- Outer bearing of a key-driven pinion in a lathe chuck. It fills the gap between the pinion's journal and a larger seat, and must not turn or creep.
- Positions are distances from the chuck's axis, measured along the pinion, in mm.
- Journal: 27.92 across, from 79.3 to 98; it turns by hand.
- Seat: 36.00 across, open at the rim, formed half in each of two body halves that are screwed together.
- A half ring, 3.04 thick, 42 outside and 23.6 inside, stands at 88. It enters from the front half's side and must reach the journal's groove.
- Radial load from the journal: 5.9 kN.
- Grease inside, coolant at the rim.
- Needed: 9,000 a year.

The seat closes around this part as the body halves are screwed together, so I make it 36.025 mm outside, 0.025 tight, and the halves nip it. The bore is 28 mm. That leaves 0.08 mm on the journal, of which the nip takes about 0.02.

A 3.3 mm slit at 88 mm goes through half the circumference only. The half ring passes through it to the journal and also keys the sleeve against turning, while the uncut half keeps the piece whole. Beside the slit and the end chamfers, 14.4 mm of bore length remains, so the pressure is 5,900 / (28 × 14.4) = 15 MPa.

It is turned from 16MnCr5 tube, slit, case-hardened, and ground inside and out. The even 4 mm wall helps it stay round in hardening. All four end edges have 0.5 mm chamfers, so it starts easily on the journal and in the seat.

The model, in build123d:

```python
"""Sleeve."""

from build123d import *

SLEEVE_NIP = 0.025
EDGE = 0.5  # edge break
SCROLL_R = 76
PINION_END, JOURNAL_D, SLEEVE_D = 98, 28, 36
RING_AT = 88
RING_D = 42
RING_SLOT_W = 3.3
JOURNAL_START = SCROLL_R + RING_SLOT_W

# Nipped between the body halves, and keyed by the half ring
with BuildPart() as sleeve:
    with BuildSketch(Plane.XY.offset(JOURNAL_START)):
        Circle((SLEEVE_D + SLEEVE_NIP) / 2)
        Circle(JOURNAL_D / 2, mode=Mode.SUBTRACT)
    extrude(amount=PINION_END - JOURNAL_START)
    chamfer(sleeve.edges().filter_by(GeomType.CIRCLE), EDGE)
    with Locations((-SLEEVE_D / 2, 0, RING_AT)):  # slit for the half ring
        Box(SLEEVE_D, RING_D, RING_SLOT_W, mode=Mode.SUBTRACT)

result = sleeve.part
```
